This part snaps onto a bronze neck and squeezes a plastic pipe (16.0 to 16.3 mm outside, 2.2 mm wall) for good onto an 11.2 mm ribbed tube, when a press jaw slides a brass ring 3.4 mm over it. Outward from the neck's 15.3 mm shoulder come a 13.9 mm groove to 1.5 mm and a 14.6 mm spigot, tapered from 3.0 mm to its end at 3.8 mm; the pipe stops at 4.0 mm, visible before and after pressing, and the ribs lie from 8.2 to 12.2 mm. The brass ring's back travels from 8.2 to 4.8 mm and stops here, its bore narrows from 20.7 to 19.1 mm over 2.2 mm, stays parallel for 1.6 mm and narrows to 17.5 mm over 2.2 mm, with a groove 0.2 mm deep at 7.2 to 8.0 mm from its back for a bead that keeps it on until pressed, the jaw's 45 degree slope pushes from the neck's side (3 to 5 kN estimated, of which 2 to 2.5 kN runs lengthwise through this part), the pull is 300 N, and 1,000,000 are needed yearly.

It must snap, bend and close, so I mould it in PA6 and condition it before fitting. A 14.0 mm catch stretches about 4% over the spigot. If it took the whole 300 N, its 13.5 mm² would see 22 MPa. The bore widens both ways from the catch, so two core pins release it.

The flange's back slopes at 45 degrees for the jaw. The cone repeats the brass ring's ramps and dwells, 0.1 mm larger on the diameter to stop rattle. It closes by up to 0.85 mm on the radius and loses 5.3 mm of circumference; four slots of 1.4 mm give 5.6 mm.

Four windows show the pipe's end, and recesses 0.8 mm deep in the flange keep it visible after pressing. Two slides form all these openings. Four slender ribs centre the pipe at 16.0 mm.

The bridges between the windows total 45 mm². At 2 to 2.5 kN they see 44 to 56 MPa, about yield, which needs a test.

The model, in FreeCAD:

```python
"""Clamping ring; z = 0 is the back of the flange, 0.4 mm behind the neck's shoulder, and z runs outward.

GROOVE_AT and FLANGE_AT are measured from the crossing of the elbow's axes.
"""

import FreeCAD as App
import Part
from FreeCAD import Vector
from math import cos, radians, sin, tan

PIPE_D = 16.0
PLAY = 0.1
DRAFT = tan(radians(0.5))
MOULD_R = 0.4
NECK_D = 15.3
SPIGOT_D = 14.6
GROOVE_AT, GROOVE_D, GROOVE_W = 17.4, 13.9, 1.5  # its back wall is the flange's seat
FLANGE_AT, FLANGE_D, FLANGE_L = 17.0, 24.4, 5.2
RIM_L, RIM_R, RIM_TAPER = 1.5, 0.6, 0.3
RECESS_DEPTH, RECESS_R, LAND_W = 0.8, 1.2, 8.4
WINDOW_H, BRIDGE_W, BRIDGE_D, BRIDGE_L = 1.6, 5.4, 19.6, 0.8
CREST_L, CREST_R = 0.9, 1.2
DIMPLE_R, DIMPLE_DEPTH, DIMPLE_ANGLE = 1.2, 0.3, 11  # alike in the other quarters
CONE_BORE = PIPE_D + 0.4  # takes pipe up to 16.3
SLOT_AT, SLOT_ANGLE = 4.4, 42  # each slot is 1.4 wide at the bore, and all but shut once pressed
SLOT_L = 7.4  # leaves an unbroken tip, which hardly closes
GATE_D, HOLLOW_W, HOLLOW_DEPTH, FLAT_DEPTH = 1.2, 2.2, 0.5, 0.15
CATCH_D, CATCH_LEAD = GROOVE_D + PLAY, 0.5  # snaps into the neck's groove
GUIDES, GUIDE_R, GUIDE_L = 4, 0.6, 4.0  # slender ribs that centre the pipe and rub on it
RING_L, STROKE = 11.4, 3.4
MOUTH_D = 17.5
CLOSURE, RAMP_L, DWELL_L = 0.8, 2.2, 1.6  # closure on the radius
GRIP = 0.1  # takes the rattle out of the unpressed ring
BEAD = [(0, 0.8), (0.2, 0.6), (0.2, 0.4), (0, 0)]  # height, and distance from the cone's tip; it keeps the unpressed ring on
HOOK_AT = GROOVE_AT + GROOVE_W - PLAY - FLANGE_AT
PIPE_STOP = FLANGE_L - RECESS_DEPTH
CONE_AT = FLANGE_L + STROKE
CONE_END = FLANGE_L + RING_L  # flush with the mouth once pressed
RING_BORE = MOUTH_D + 4 * CLOSURE
TAPER_L = 2 * RAMP_L + DWELL_L

ORIGIN, X, Y, Z = Vector(0, 0, 0), Vector(1, 0, 0), Vector(0, 1, 0), Vector(0, 0, 1)


def rounded(points, *fillets):
    """The polygon through these points, its corners rounded by fillets of (radius, corner, ...).

    The last corner stays sharp.
    """
    radii = {corner: radius for radius, *corners in fillets for corner in corners}
    vectors = [Vector(x, 0, z) for x, z in points]
    edges, last = [], vectors[-1]
    for i, corner in enumerate(vectors):
        if points[i] in radii:
            radius = radii[points[i]]
            back = (vectors[i - 1] - corner).normalize()
            ahead = (vectors[(i + 1) % len(vectors)] - corner).normalize()
            half = back.getAngle(ahead) / 2
            start = corner + back * (radius / tan(half))
            middle = corner + (back + ahead).normalize() * (radius / sin(half) - radius)
            end = corner + ahead * (radius / tan(half))
            edges += [Part.LineSegment(last, start).toShape(), Part.Arc(start, middle, end).toShape()]
            last = end
        else:
            edges.append(Part.LineSegment(last, corner).toShape())
            last = corner
    return Part.Face(Part.Wire(edges))


def stepped(d):
    """Radius and z along the cone or the ring's bore, from diameter d to the cone's tip."""
    wide, middle, narrow = (d / 2 - k * CLOSURE for k in range(3))
    bead = [(narrow + height, CONE_END - CONE_AT - back) for height, back in BEAD]
    return [(wide, 0), (middle, RAMP_L), (middle, RAMP_L + DWELL_L), (narrow, TAPER_L), *bead]


def make_clamping_bore():
    """The room in the clamping ring. It widens both ways from the catch, so that no core is undercut."""
    neck, spigot, seat_at = NECK_D / 2 + PLAY, (SPIGOT_D + PLAY) / 2, GROOVE_AT - FLANGE_AT
    mouth = CONE_BORE / 2 + (CONE_END - PIPE_STOP) * DRAFT
    seat = [(neck + PLAY, 0), (neck, seat_at), (SPIGOT_D / 2, seat_at)]
    catch = [(CATCH_D / 2, seat_at + CATCH_LEAD), (CATCH_D / 2, HOOK_AT), (spigot, HOOK_AT)]
    stop = [(spigot, PIPE_STOP), (CONE_BORE / 2, PIPE_STOP)]
    side = rounded(
        [(0, 0), *seat, *catch, *stop, (mouth, CONE_END), (0, CONE_END)],
        (MOULD_R / 2, stop[-1]),
        (PLAY, seat[1], catch[-1]),
    )
    bore = side.revolve(ORIGIN, Z, 360)
    # Centring ribs, which fade out toward the mouth
    guide = Part.makeCone(GUIDE_R, GUIDE_R / 2, GUIDE_L, Vector(PIPE_D / 2 + GUIDE_R, 0, PIPE_STOP))
    return bore.cut([guide.rotated(ORIGIN, Z, i * 360 / GUIDES) for i in range(GUIDES)])


def make_openings():
    """A recess in the flange, a window, and a slot and a dimple in the cone, mirrored into the four quarters."""
    top, out, land, bridge = FLANGE_L + WINDOW_H, FLANGE_D / 2 + 1, LAND_W / 2, BRIDGE_W / 2
    foot, slope = (land + RECESS_DEPTH, PIPE_STOP), tan(radians(SLOT_ANGLE))

    def window(*edge):
        outline = rounded(
            [foot, (land, FLANGE_L), *edge, (out, top), (out, PIPE_STOP)],
            (RECESS_R, foot),
            (MOULD_R, *edge),
        )
        return outline.translated(Y * -out).extrude(Y * (2 * out))

    across = window((bridge, FLANGE_L), (bridge, top)).rotated(ORIGIN, Z, 90)

    # The slot has one flank along the slide's pull and one radial
    corners = [
        Vector(SLOT_AT / slope, SLOT_AT, top),
        Vector(out, SLOT_AT - 2 * out * DRAFT, top),
        Vector(out, out * slope, top),
    ]
    slot = Part.Face(Part.makePolygon([*corners, corners[0]])).extrude(Z * SLOT_L)
    slot = slot.makeFillet(MOULD_R, [e for e in slot.Edges if e.BoundBox.ZMin > top + SLOT_L / 2])

    dimple_at, angle = RING_BORE / 2 + DIMPLE_R - DIMPLE_DEPTH, radians(DIMPLE_ANGLE)
    dimple = Part.makeSphere(
        DIMPLE_R, Vector(dimple_at * cos(angle), dimple_at * sin(angle), CONE_AT + DIMPLE_DEPTH)
    )
    quarter = window((land, top)).common(across).multiFuse([slot, dimple])
    half = quarter.fuse(quarter.mirror(ORIGIN, Y))
    return half.fuse(half.mirror(ORIGIN, X))


rim, ramp = FLANGE_D / 2, FLANGE_L - RIM_L
flange = [(rim - ramp, 0), (rim, ramp), (rim, PIPE_STOP), (rim - RIM_TAPER, FLANGE_L), (BRIDGE_D / 2, FLANGE_L)]
cone = [(r, CONE_AT + z) for r, z in stepped(RING_BORE + GRIP)]
swell = [(BRIDGE_D / 2, FLANGE_L + BRIDGE_L), (cone[0][0], CONE_AT - CREST_L)]

# Flange with its 45 degree ramp for the press jaw, up to the floor of the recesses
side = rounded(
    [(0, 0), *flange[:3], (0, PIPE_STOP)],
    (RIM_R, flange[1]),
    (MOULD_R, flange[0]),
)
ring = side.revolve(ORIGIN, Z, 360)

# Lands, bridges and cone, turned so that their seam falls in a slot and leaves the bridges whole
side = rounded(
    [(0, PIPE_STOP), *flange[2:], *swell, *cone, (0, CONE_END)],
    (CREST_R, *swell),
    (MOULD_R, flange[-1]),
)
ring = ring.fuse(side.revolve(ORIGIN, Z, 360).rotated(ORIGIN, Z, SLOT_ANGLE - 5))
ring = ring.cut(make_openings())

# Hollow for the gate, and opposite it a flat for the cavity's number
floor = rim - HOLLOW_DEPTH
corners = [
    Vector(floor, -HOLLOW_W / 2, 0),
    Vector(floor + 1, -HOLLOW_W / 2 - 3, 0),
    Vector(floor + 1, HOLLOW_W / 2 + 3, 0),
    Vector(floor, HOLLOW_W / 2, 0),
]
hollow = Part.Face(Part.makePolygon([*corners, corners[0]])).extrude(Z * FLANGE_L)
flat = Part.makeBox(1, LAND_W, FLANGE_L, Vector(FLAT_DEPTH - rim - 1, -LAND_W / 2, 0))
ring = ring.cut(hollow).cut(flat)

# The gate's pip
pip = Part.makeCylinder(GATE_D / 2, 0.2, Vector(floor, 0, PIPE_STOP), X)
ring = ring.fuse(pip).cut(make_clamping_bore())

result = ring.removeSplitter()
Part.show(result)
```
